This body joins a picker's vertical arm to its carriage; 300 a year. Origin: descent cylinder axis at its nose seat, y toward the carriage, z up. The nose is M22 x 1.5, 20 mm long. A 20 mm guide shaft at y -42 runs in two bushings, 32 mm across and 42 long. An M20 x 1.5 absorber at y -82 takes 600 N downward; an M14 x 1.5 one sits at x -11.5, y -19. The carriage face is y 38, with M8 threads at x -32, z 28 to 148 every 20, and 6 mm dowels, 4 mm proud, at x 10, z 25 and 115. Height must adjust by 100 mm. It also carries a cylinder band (M5, x ±24, y 20.5, z 141), chain (M4, x 43.5, y 22, z 130 and 145), guard (M4, side face x 60, y 28, z -50 and 45) and service plate (M5, x 28 and 48, y 38, z -85).

A plate with deep bosses would be mostly chips if milled from solid, so it is sand-cast in A356 with 1.5 degree draft and at least 1.5 mm of stock on machined faces. The bushing bore, cylinder thread and absorber threads are cut in one set-up, because the shaft and piston rod must run parallel.

The landing force acts 40 mm from the shaft, and the piston and tool that it stops are 42 mm to the other side, so the bushings share up to 600 N x 82 mm = 49 N m. A 110 mm boss puts their centres 68 mm apart, at most about 720 N each, against a static rating near 1,370 N. The absorber's lug is 32 mm thick.

The plate is 16 mm thick. A 9 mm slot, 93 mm long, slides over the M8 screws, and a 6.1 mm groove, 5 mm deep, follows the dowels, so the arm stays upright at every height. Pockets in the back save weight.

One tight spot is the 2.5 mm wall between the clearance bore below the M14 thread and the bushing bore.

The cylinder band stands on a milled pad at y 20.5, 1.5 mm proud of the plate. Its two M5 holes therefore run 17.5 mm from the back, right through the pad: at the plate's own 16 mm they would stop 1.5 mm short of the pad's face, and the band's screws could not enter.

The model, in FreeCAD:

```python
"""Arm holder. The nose seat, the brief's datum, is at z -55 here; x and y are the brief's."""

import math
import FreeCAD as App
import Part
from FreeCAD import Vector

X, Y, Z = Vector(1, 0, 0), Vector(0, 1, 0), Vector(0, 0, 1)
PITCH = {3: 0.5, 4: 0.7, 5: 0.8, 6: 1, 8: 1.25, 10: 1.5, 12: 1.75, 16: 2}
LEAD = 0.5  # lead-in chamfer of bores and shaft ends
STOCK, DRAFT = 2, 1.5  # machining stock and draft of the sand castings
CARRIAGE_Y = (38, 48)
HEIGHT_X, HEIGHT_BOLTS, HEIGHT_SLOT = -32, (-27, 53), 9
GUIDE_X = 10
GROOVE_W = 6.1
GROOVE_DEPTH = 5
NOSE_D = 22
BUFFER_BORE = 14
HOLDER_X, HOLDER_Y, HOLDER_Z, HOLDER_PARTING = (-54, 60), (22, CARRIAGE_Y[0]), (-165, 122), 30
HOLDER_POCKETS = [(-22, -4, -150, -70), (-22, -4, -58, 70), (22, 50, -118, -70), (22, 50, -58, 55), (-44, -4, 104, 114), (22, 50, 104, 114)]
BOSS_HALF = 21
BOSS_TOP = -55
SHAFT_Y = -42
BUSHING_D = 32
KEEPER = (13.5, -26.5)
SHOCK_Y = -82
SHOCK_LUG = (-121, -89)
SHOCK_HALF = 19
LUG_LEDGE, LUG_ROOM = SHOCK_Y + 20, 18  # room for the absorber's nut to turn
ASCENT_AT = (-11.5, -19)
ASCENT_THREAD = 45
NOSE_LOCK = (BOSS_HALF, 0, BOSS_TOP - 11)  # a set screw keeps the cylinder from unscrewing
BAND_Z = 86
BAND_H = 16
BAND_X = 24
BAND_FOOT = 20.5
CHAIN_X = 43.5
CHAIN_FOOT = (75, 90)
GUARD_SCREWS = (-105, -10)
SERVICE_SCREWS = [(x, -140) for x in (28, 48)]


def block(xs, ys, zs):
    return Part.makeBox(xs[1] - xs[0], ys[1] - ys[0], zs[1] - zs[0], Vector(xs[0], ys[0], zs[0]))


def hole(d, spots, way, depth, lead=0):
    """Holes from the spots along way; lead chamfers their mouths."""
    cuts = [Part.makeCylinder(d / 2, depth, Vector(at), way) for at in spots]
    if lead:
        cuts += [Part.makeCone(d / 2 + lead, d / 2, lead, Vector(at), way) for at in spots]
    return cuts


def tapped(size, spots, way, depth):
    """Blind threads, drilled three pitches deeper."""
    return hole(size, spots, way, depth) + hole(core(size), spots, way, depth + 3 * PITCH[size])


def core(size, pitch=None):
    """The stock drill for a thread."""
    return round(size - (pitch or PITCH[size]), 1)


def outline(points, y, inset=0):
    """A wire at y from counterclockwise corners (x, z, radius), drawn in by inset."""
    corners = []
    for i, (x, z, r) in enumerate(points):
        ax, az, _ = points[i - 1]
        bx, bz, _ = points[(i + 1) % len(points)]
        m = Vector(z - az, 0, ax - x).normalize()
        n = Vector(bz - z, 0, x - bx).normalize()
        centre = Vector(x, y, z) - (m + n) * (r / (1 + m.dot(n)))
        corners.append([centre + way * (r - inset) for way in (m, (m + n).normalize(), n)])
    edges = []
    for i, corner in enumerate(corners):
        edges.append(Part.LineSegment(corners[i - 1][2], corner[0]).toShape())
        edges.append(Part.Arc(*corner).toShape())
    return Part.Wire(edges)


def plate(xs, zs, r):
    return [(xs[0], zs[0], r), (xs[1], zs[0], r), (xs[1], zs[1], r), (xs[0], zs[1], r)]


def both(size):
    return -size / 2, size / 2


def drafted(points, start, end, taper=DRAFT):
    """A block that narrows from y start to y end."""
    inset = abs(end - start) * math.tan(math.radians(taper))
    return Part.makeLoft([outline(points, start), outline(points, end, inset)], True, True)


def holder_pattern():
    """The arm holder as it leaves the sand, parted within its plate."""
    (x0, x1), (z0, z1), slope = HOLDER_X, HOLDER_Z, math.tan(math.radians(DRAFT))

    def lug(half, y, zs, root):
        grow = slope * (root - y)
        z = zs[0] - 10
        a, b = Vector(-half, y, z), Vector(half, y, z)
        sides = Part.makePolygon([a, Vector(-half - grow, root, z), Vector(half + grow, root, z), b])
        nose = Part.Arc(b, Vector(0, y - half, z), a).toShape()
        solid = Part.Face(Part.Wire(sides.Edges + [nose])).extrude(Z * (zs[1] - zs[0] + 20))
        grow += slope * half
        corners = [(y - half - 1, zs[0]), (root, zs[0] - grow), (root, zs[1] + grow), (y - half - 1, zs[1])]
        side = Part.makePolygon([Vector(-40, *p) for p in corners + corners[:1]])
        return solid.common(Part.Face(side).extrude(X * 80))

    points = [(x0, z0 + 25, 12), (x0 + 30, z0 - 4.5, 12), (x1 + STOCK, z0 - 4.5, 8), (x1 + STOCK, z1, 12), (x0, z1, 14)]
    part = drafted(points, HOLDER_PARTING, HOLDER_Y[0])
    part = part.makeFillet(2, [e for e in part.Edges if e.BoundBox.YMax < HOLDER_Y[0] + 0.1])
    part = part.fuse(drafted(points, HOLDER_PARTING, HOLDER_Y[1] + STOCK))
    part = part.fuse(lug(BOSS_HALF, SHAFT_Y, (z0 - 1.5, BOSS_TOP + STOCK), HOLDER_PARTING))
    part = part.fuse(lug(SHOCK_HALF, SHOCK_Y, (SHOCK_LUG[0], SHOCK_LUG[1] + 1.5), SHAFT_Y))
    pad = plate(both(2 * BAND_X + 11), [BAND_Z + z for z in both(BAND_H + 1)], 3)
    part = part.fuse(drafted(pad, HOLDER_Y[0], BAND_FOOT - STOCK, 8)).removeSplitter()
    for a, b, c, d in HOLDER_POCKETS:
        part = part.cut(drafted(plate((a, b), (c, d), 4), HOLDER_Y[1] + STOCK, HOLDER_Y[1] + STOCK - 8, 8))
    return part


def height_slot():
    r, y = HEIGHT_SLOT / 2, HOLDER_Y[1]
    z0, z1 = HEIGHT_BOLTS[0] - 2, HEIGHT_BOLTS[1] + 2
    a, b = Vector(HEIGHT_X - r, y, z0), Vector(HEIGHT_X + r, y, z0)
    c, d = Vector(HEIGHT_X + r, y, z1), Vector(HEIGHT_X - r, y, z1)
    edges = [
        Part.Arc(a, Vector(HEIGHT_X, y, z0 - r), b),
        Part.LineSegment(b, c),
        Part.Arc(c, Vector(HEIGHT_X, y, z1 + r), d),
        Part.LineSegment(d, a),
    ]
    return Part.Face(Part.Wire([e.toShape() for e in edges]))


(front, back), low = HOLDER_Y, HOLDER_Z[0]
cuts = [
    block((-70, 70), (back, 50), (-200, 200)),
    block((HOLDER_X[1], 70), (0, 50), (-200, 200)),
    block((-70, 70), (-110, 50), (-200, low)),
    block((-40, 40), (-110, front), (BOSS_TOP, BOSS_TOP + 20)),
    block((-40, 40), (-110, LUG_LEDGE), (SHOCK_LUG[1], SHOCK_LUG[1] + LUG_ROOM)),
    block((-40, 40), (0, BAND_FOOT), (BAND_Z - BAND_H, BAND_Z + BAND_H)),
]
cuts += hole(BUSHING_D, [(0, SHAFT_Y, low)], Z, BOSS_TOP - low, LEAD)
cuts += hole(NOSE_D + 3, [(0, 0, low)], Z, BOSS_TOP - low - 22)
cuts += hole(NOSE_D, [(0, 0, low)], Z, BOSS_TOP - low)
cuts += hole(5, [Vector(NOSE_LOCK) + X * 3], -X, BOSS_HALF)
cuts += hole(20, [(0, SHOCK_Y, SHOCK_LUG[1])], -Z, 40)
cuts += hole(BUFFER_BORE + 0.5, [(*ASCENT_AT, low)], Z, BOSS_TOP - low - ASCENT_THREAD)
cuts += hole(BUFFER_BORE, [(*ASCENT_AT, low)], Z, BOSS_TOP - low)
cuts += tapped(4, [(*KEEPER, low)], Z, 9)
cuts += tapped(4, [(*KEEPER, BOSS_TOP)], -Z, 9)
cuts.append(height_slot().extrude(Y * (front - back)))
cuts.append(block((GUIDE_X - GROOVE_W / 2, GUIDE_X + GROOVE_W / 2), (back - GROOVE_DEPTH, back), (low, 130)))
cuts += hole(5, [(x, back, BAND_Z) for x in (-BAND_X, BAND_X)], -Y, back - BAND_FOOT)  # through the band's pad too
cuts += hole(5, [(x, back, z) for x, z in SERVICE_SCREWS], -Y, back - front)
cuts += hole(4, [(CHAIN_X, back, z) for z in CHAIN_FOOT], -Y, back - front)
cuts += tapped(4, [(HOLDER_X[1], HOLDER_PARTING - 2, z) for z in GUARD_SCREWS], -X, 6)

part = holder_pattern()
for tool in cuts:
    part = part.cut(tool)

result = part.removeSplitter()
Part.show(result)
```
